- Carries a small three-pin socket on top of a motor's brake housing, 6,000 a year.
- Datum: the housing's flat top. A 16 mm port in it, centred 1.5 mm ahead of the socket's axis, lets two leads through.
- The brake's steel body lies 9 mm below the flat, under the port.
- Socket: flange 25 mm square, back 12 mm across. Its contacts hang 10 mm below the flange's seat, and the leads need room to bend beneath them.
- Four M3 screws on an 18 mm square run from the socket into the housing.
- A gasket, 25 mm square and 0.8 mm thick when squeezed, seals above and below.
- Coolant splash.

Set straight on the housing, the socket's contacts would reach 10 − 0.8 = 9.2 mm below the flat and touch the brake at 9 mm. The block lifts them. At 7.5 mm high, with its second gasket, it leaves about 8 mm between contacts and brake for the leads.

It is die-cast in A380 so that it needs no machining. Every hole is cast through with 3° of draft, sized at its narrow end: the centre hole runs from 15 down to 14.2 mm and the screw holes from 4.2 down to 3.4 mm. Tumbling removes the flash.

The foot is 26 mm square and the top 25.6 mm after draft, so both gaskets are backed right to their outer edges. Its corners are rounded by 3.5 mm. The socket's own screws clamp the whole pile, and the block needs no threads.

The model, in CadQuery:

```python
"""Socket block. z = 0 is its foot, 0.8 above the housing's flat top, on the squeezed gasket; Z points up along the socket's axis."""

import cadquery as cq

CLEARANCE = {2: 2.2, 3: 3.4, 4: 4.5, 5: 5.5}
BRAKE_HOLE_D = 14
SMALL_HOLES = 18
BLOCK_SIDE, BLOCK_H, BLOCK_R = 26, 7.5, 3.5


def corners(w, h):
    return [(w / 2, h / 2), (-w / 2, h / 2), (-w / 2, -h / 2), (w / 2, -h / 2)]


SMALL_SCREWS = corners(SMALL_HOLES, SMALL_HOLES)

outline = cq.Sketch().rect(BLOCK_SIDE, BLOCK_SIDE).vertices().fillet(BLOCK_R)
block = cq.Workplane("XY").placeSketch(outline).extrude(BLOCK_H, taper=1.5)

holes = (
    cq.Workplane("XY")
    .circle(BRAKE_HOLE_D / 2 + 0.5)
    .pushPoints(SMALL_SCREWS)
    .circle(CLEARANCE[3] / 2 + 0.4)
    .extrude(BLOCK_H, taper=3)
)

result = block.cut(holes)
```
